- Spacer that carries 500 A from a cable lug down to a busbar 50 wide.
- Datum: the bar's front face, on the terminal's axis. The cable's gland lies 45 above that face, and the cable runs about 15 above its lug's palm. On its way it crosses another live bar, level with this one.
- One M12 bolt, tightened to 45 N·m from the front, passes through lug, spacer and bar into a nut behind the bar.
- Two 3 mm spring pins stand 6 out of the bar, 30 apart along it. They must keep the spacer in place when the bolt is out.
- A short circuit pushes the cable along the bar with 2,150 N.
- Two per chamber, 2,000 a year.

Cable height minus the lug's own 15 gives a post 30 high, which also lifts the palm 30 above the bar that the cable crosses.

A plain block is enough, because the nut is behind the bar and the post needs no thread. I saw 40 mm lengths from 40 × 30 flat bar in 6101-T6, drill them 13 for the bolt, and tin them. The contact face on the bar passes less than 0.4 A/mm².

The length along the bar is set by the short circuit. It tips the post with 2,150 × 45 = 97 N·m. The bolt clamps with about 19 kN, and on a foot 40 long the edge starts to lift only at 19 kN × 40 / 6, or about 125 N·m.

Two blind holes, 3 wide and 6 deep, take the pins, so the post neither turns with the lug nor drops off.

The part in CadQuery (millimetres):

```python
"""Feeder post."""

import cadquery as cq

BAR_CORNER = 1
FEEDER, OUTGOING = 12, 10  # M12 at 45 N m and M10 at 28 N m, for DIN 46235 lugs with holes of 13 and 10.5
LANE = {FEEDER: 70, OUTGOING: 40}  # from cable to cable
WAY_LANES = {FEEDER: (0,), OUTGOING: (-0.5, 0.5)}  # one terminal for the feeder; one each for ways below and above
POST = {FEEDER: (40, 40, 30), OUTGOING: (64, 25, 25)}  # along, across and high; a post lifts its lugs clear of the next bar
DOWEL = 3
DOWEL_LENGTH = 12
DOWEL_PITCH = {FEEDER: 30, OUTGOING: 14}
DOWEL_DEEP = DOWEL_LENGTH / 2
CLEARANCE = {6: 6.6, 8: 9, 10: 11, 12: 13}  # ISO 273
EDGE_BREAK = 0.3  # at the mouths of holes and on turned edges

size = FEEDER

along, across, high = POST[size]
spacer = (
    cq.Workplane("XY")
    .box(along, across, high, centered=(True, True, False))
    .edges("|X")
    .fillet(BAR_CORNER)
    .faces(">Z")
    .workplane(origin=(0, 0, high))
    .pushPoints([(lane * LANE[size], 0) for lane in WAY_LANES[size]])
    .hole(CLEARANCE[size])
)
spacer = spacer.faces("<Z or >Z").edges("%CIRCLE").chamfer(EDGE_BREAK)
spacer = (
    spacer.faces("<Z")
    .workplane(origin=(0, 0, 0))
    .rarray(DOWEL_PITCH[size], 1, 2, 1)
    .hole(DOWEL, DOWEL_DEEP)
)

result = spacer
```
